A filing cabinet tips forward when one full drawer is right out: the load pulls with 76 Nm about the front feet, and the cabinet holds back only about 41 Nm. This piece has to supply the difference, with some margin. It sits at the bottom of the case against the back panel, whose inner face is 604 mm behind the front feet. There is 410 mm between the uprights and 100 mm from the back panel's 22 mm bottom flange up to the lower drawer. The panel has two 4.5 mm holes, 340 mm apart and 45 mm above that flange. It is dry and out of sight there. 20,000 a year.

The missing 35 Nm is best supplied by something dense, pressed close to the back. A steel bar 400 × 90 × 25 mm weighs 400 × 90 × 25 × 7.85 × 10⁻⁶ = 7.1 kg. Its centre lies 591 mm behind the feet, so it gives 7.1 × 9.81 × 0.591 = 41 Nm. Concrete of the same length and height would have to be about 82 mm thick, and its centre would move forward.

The section is stock hot-rolled flat bar in S235, so the work is a saw cut and two holes. Blackening is enough in a dry, hidden place. The bar leaves 10 mm under the drawer and 5 mm at each end.

It stands on the flange, which carries the weight. Two M4 threads, 8 mm deep and 340 mm apart at half height, take screws through the panel and stop it falling forward.

The model, in OpenSCAD:

```openscad
// Counterweight. The origin is in the middle of the face that lies on the back panel, 45 mm above its flange; y runs to the rear and z up.

$fn = 96;

// balances a full drawer right out, with the other empty
weight_l = 400;
weight_h = 90;
weight_t = 25;
// pitch and depth
weight_screws = 340;
weight_tap = 8;
screw_d = 4;

eps = 0.01;

module weight() {
    difference() {
        rotate([90, 0, 90])
            linear_extrude(height = weight_l, center = true)
                offset(r = 1) offset(delta = -1)
                    translate([-weight_t, -weight_h / 2])
                        square([weight_t, weight_h]);

        for (x = [-weight_screws / 2, weight_screws / 2])
            translate([x, eps, 0])
                rotate([90, 0, 0])
                    cylinder(d = screw_d, h = weight_tap + eps);
    }
}

weight();
```
